Please design one of two identical pieces that together close the cable hatch in a robot's elbow. They must come off while the cable tube and its cables stay in place.

The hatch is an oval hole, 92 mm wide and 101 mm high, in a flat, machined aluminium face. The datum is 5 mm below its centre. Round the datum, four M4 threads lie on a 57.5 mm radius, at 35°, 145°, 215° and 325° from the horizontal.

A Ø22 tube enters through the middle. Its centre line passes a point 15.5 mm out from the face and 1.9 mm below the datum. As the joint turns, the tube swings about that point and leans up to 42° from the face's normal. Its outer bend sweeps over the hatch, so stay under 20 mm high. The only loads are knocks from hands; dust and splashes are about. The two pieces make 4,000 a year.

At 4,000 a year one mould pays for itself, and since the pieces are identical it serves both. PC-ABS is tough enough for knocks and takes paint.

Each piece is half of a Ø128 disc, split through the tube hole, so it slides off sideways. Two of the four screws hold it. The flange is 3 mm thick and overlaps the hatch by about 9 mm at the top and 18 mm at the sides and bottom.

The middle rises as a dome to 16 mm, which brings the hole up to the point about which the tube swings. There the tube needs the least room. At 42° it takes 11 / cos 42° = 14.8 mm to one side, plus 2.3 mm for the depth of the wall and 1.9 mm off centre, 19 mm in all. The hole's radius is about 21 mm, so roughly 2 mm remain. The gap round the tube stays open to dust.

The dome's sides lean 25° and the split face 1°, so both leave the mould. Each half stops 0.1 mm short of the middle.

CAD program (FreeCAD, mm):

```python
"""Elbow cover."""

import math
import FreeCAD as App
import Part
from FreeCAD import Vector

CLEAR = {3: 3.4, 4: 4.5, 5: 5.5, 6: 6.6, 8: 9, 10: 11, 12: 13.5}  # ISO 273, medium

# Top hatch
D = 128
DOME = 98
HIGH = 16
SCREW_R = 57.5
SCREWS = (35, 145, 215, 325)
HOLE = 42

# Cover
WALL = 3
LEAN = 25
EDGE = 12


def polar(r, angle):
    return r * math.cos(math.radians(angle)), r * math.sin(math.radians(angle))


def corner_arcs(corners):
    """Each corner as (start, middle, end, centre); a sharp one has no centre."""
    # The profile stands at -x, so the seams fall in the half that is cut away
    points = [Vector(-c[0], 0, c[1]) for c in corners]
    arcs = []
    for i, corner in enumerate(corners):
        p, r = points[i], corner[2] if len(corner) > 2 else 0
        if not r:
            arcs.append((p, p, p, None))
            continue
        a = (points[i - 1] - p).normalize()
        b = (points[(i + 1) % len(points)] - p).normalize()
        half, inward = a.getAngle(b) / 2, (a + b).normalize()
        centre = p + inward * (r / math.sin(half))
        arcs.append((p + a * (r / math.tan(half)), centre - inward * r, p + b * (r / math.tan(half)), centre))
    return arcs


def revolved(corners):
    arcs = corner_arcs(corners)
    edges = []
    for (start, middle, end, centre), following in zip(arcs, arcs[1:] + arcs[:1]):
        if centre is not None:
            edges.append(Part.Arc(start, middle, end).toShape())
        if (following[0] - end).Length > 1e-6:
            edges.append(Part.LineSegment(end, following[0]).toShape())
    return Part.Face(Part.Wire(edges)).revolve(Vector(0, 0, 0), Vector(0, 0, 1), 360)


def cover_dome(inset=0):
    """Foot, shoulder and crown of a cover's dome, so far under its outside."""
    lean, high = math.radians(LEAN), HIGH - inset
    foot = DOME / 2 - inset * math.tan(math.pi / 4 - lean / 2)
    # The crown ends at the hole, which widens by 0.5 in radius up to the top
    bore = HOLE / 2 - 0.5 + 0.5 * high / HIGH
    return [
        (foot, WALL - inset, 2 + inset),
        (foot - (HIGH - WALL) * math.tan(lean), high, EDGE - inset),
        (bore, high),
    ]


cover = revolved([(D / 2, 0), (D / 2, WALL, 1), *cover_dome(), *cover_dome(WALL)[::-1]])

for angle in SCREWS:
    x, y = polar(SCREW_R, angle)
    cover = cover.cut(Part.makeCylinder(CLEAR[4] / 2, WALL + 2, Vector(x, y, -1)))

# Cut off the far half along a plane leaning 1 degree
beyond = Part.makeBox(300, 600, 600, Vector(-300, -300, -300))
beyond.rotate(Vector(0, 0, 0), Vector(0, 1, 0), 1)
beyond.translate(Vector(0.1, 0, 0))

result = cover.cut(beyond)
Part.show(result)
```
